- Lower half of a small table tripod's hub. It closes the hub from below and holds three folding legs in place.
- Datum: the seam with the upper half, on the vertical axis. The upper half is 30 mm across.
- Leg pins: 2 mm x 12 mm, lying in the seam plane, tangent at radius 11.6, at -90°, 30° and 150°.
- Each leg has a lug 8 mm wide, with an O-ring at each side squeezed to 0.8 mm. The lug's underside runs 2.3 mm below the pin, and its tail reaches 6.1 mm inward from the pin.
- Spread legs slope down by 16.2°. They fold down to vertical.
- A spread leg's tail presses down with up to 150 N. The pins should stay free of this load.
- One 1/4-20 screw comes from below, head 11 mm across. It clamps this half to the upper one, which is tapped, and its end stands out above to screw into the device.
- Visible, handled daily, indoors. Yearly need: 40,000.

The cap must take the tails' load, trap the pins and look finished from outside. Zinc die casting forms the grooves and sloping seats to size at this volume, and takes paint well.

It is a disc 29.4 mm across, just inside the upper half, and 3.3 mm thick. The edge slopes up from a flat 23 mm across, which gives the screw's head a full seat. The bore clears the thread.

Three slots, 9.6 mm wide, take lug and O-rings. They run from radius 9 out through the rim, so the legs can fold to vertical.

Inside radius 9, each slot goes on as a shallow pocket whose floor slopes by 16.2°, the angle of the spread leg. The tail lies flat on it and takes the load off the pin. At least 1.6 mm of zinc is left below.

Half-round grooves, 2.06 mm across, close under the pins' ends and keep them captive.

The part in CadQuery (millimetres):

```python
"""Tripod cap."""

import math
import cadquery as cq

CAP_R, CAP_RIM = 14.7, 2.3
CAP_T, CAP_FLAT_R = 3.3, 11.5
PIVOT_R = 11.6
LEG_SLOPE = 16.2
LUG_W, LUG_R = 8, 2.3
TAIL_R = 6.1
TAIL_ROOM = 0.55
LEG_ANGLES = (-90, 30, 150)
PIN_LENGTH = 12
PIN_GROOVE = 2.06
RING_GAP = 0.8
SLOT_W, SLOT_IN = LUG_W + 2 * RING_GAP, 9


def cos(degrees):
    return math.cos(math.radians(degrees))


def tan(degrees):
    return math.tan(math.radians(degrees))


# The cutters below are drawn for a leg that points along +Y.
def pin_groove():
    return cq.Workplane("YZ", origin=(0, PIVOT_R, 0)).circle(PIN_GROOVE / 2).extrude(PIN_LENGTH / 2 + 0.1, both=True)


def cap_slot():
    """A slot with the given sizes at the top of the cap, and wider toward its underside."""
    outer = PIVOT_R + 6
    length, more = outer - SLOT_IN, CAP_T * tan(2)
    return (
        cq.Workplane("XY", origin=(0, (SLOT_IN + outer) / 2, -CAP_T))
        .rect(SLOT_W + 2 * more, length + 2 * more)
        .workplane(offset=CAP_T)
        .rect(SLOT_W, length)
        .loft(ruled=True)
    )


def tail_seat():
    """The sloping floor in the cap on which the tail of a spread leg bears."""
    floor, far = -LUG_R / cos(LEG_SLOPE), -TAIL_R - TAIL_ROOM
    side = [(far - 0.05, 0), (far, floor - far * tan(LEG_SLOPE)), (0, floor), (0, 0)]
    return cq.Workplane("YZ", origin=(0, PIVOT_R, 0)).polyline(side).close().extrude(SLOT_W / 2, both=True)


def make_tripod_cap():
    cap = (
        cq.Workplane("XZ")
        .polyline([(3.4, 0), (CAP_R, 0), (CAP_R - 0.3, -CAP_RIM), (CAP_FLAT_R, -CAP_T), (3.3, -CAP_T)])
        .close()
        .revolve(360, (0, 0), (0, 1))
        .edges(cq.selectors.RadiusNthSelector(-2))
        .fillet(0.6)
    )
    for cutter in (cap_slot(), tail_seat(), pin_groove()):
        for angle in LEG_ANGLES:
            cap = cap.cut(cutter.rotate((0, 0, 0), (0, 0, 1), angle - 90))
    return cap


result = make_tripod_cap()
```
